Design the cylindrical wall of a glue tank that is stirred under full vacuum. It must hold at least 18 litres and be no more than 380 mm high. A base disc of 286 mm diameter closes the foot. On top sits a flange ring, 268 mm inside and 298 outside, which carries the lid. Both are joined to the wall for good and must be vacuum-tight. The stirrer sweeps 220 mm. Two level sensors screw into round bosses of 22 mm, one above the other on the front, at 36 and 296 mm above the foot. The resin carries filler and is wiped out by hand, so the inside has to be smooth and must not rust. The yearly number is 120.

Vacuum decides the wall. Taken as an endless tube, 280 mm outside and 1.9 thick, it would buckle at 2 x 193,000 / 0.91 x (1.9 / 280)³ = 0.13 MPa, against 0.1 of vacuum. The closed ends of so short a shell raise that a good deal.

At 280 mm the wall stands near the middle of the flange ring and 3 mm inside the base disc's edge, so there is room for a weld bead at both. The stirrer keeps 28 mm to the wall. With a height of 338 mm the volume is π / 4 x 276.2² x 338 = 20.2 litres.

The sheet is 304 stainless, laser-cut flat with both sensor holes, then rolled and seam-welded. The holes are 22.3 mm, so that the bosses slip in for welding. The seam lies at the back, opposite them, which keeps its heat and its bead away from the holes. Inside, the bead is ground flush after welding, so that no ridge holds back resin or filler when the tank is wiped out.

The model, in OpenSCAD:

```openscad
// Tank shell.

$fn = 360;

SKIN = 1.9;
BRACKET = 4.76;
TANK_R = 140;
LEG_H = 84;
SHELL_H = 338;
SHELL_Z = LEG_H + BRACKET;
LEVEL_Z = [125, 385];
BOSS_HOLE = 22.3;
eps = 0.1;

// A rolled ring of SKIN, its seam toward +y.
module rolled(radius, height) {
    linear_extrude(height)
        difference() {
            circle(radius);
            circle(radius - SKIN);
        }
}

difference() {
    rolled(TANK_R, SHELL_H);
    for (z = LEVEL_Z)
        translate([0, 0, z - SHELL_Z])
            rotate([90, 0, 0])
                cylinder(d = BOSS_HOLE, h = TANK_R + eps);
}
```
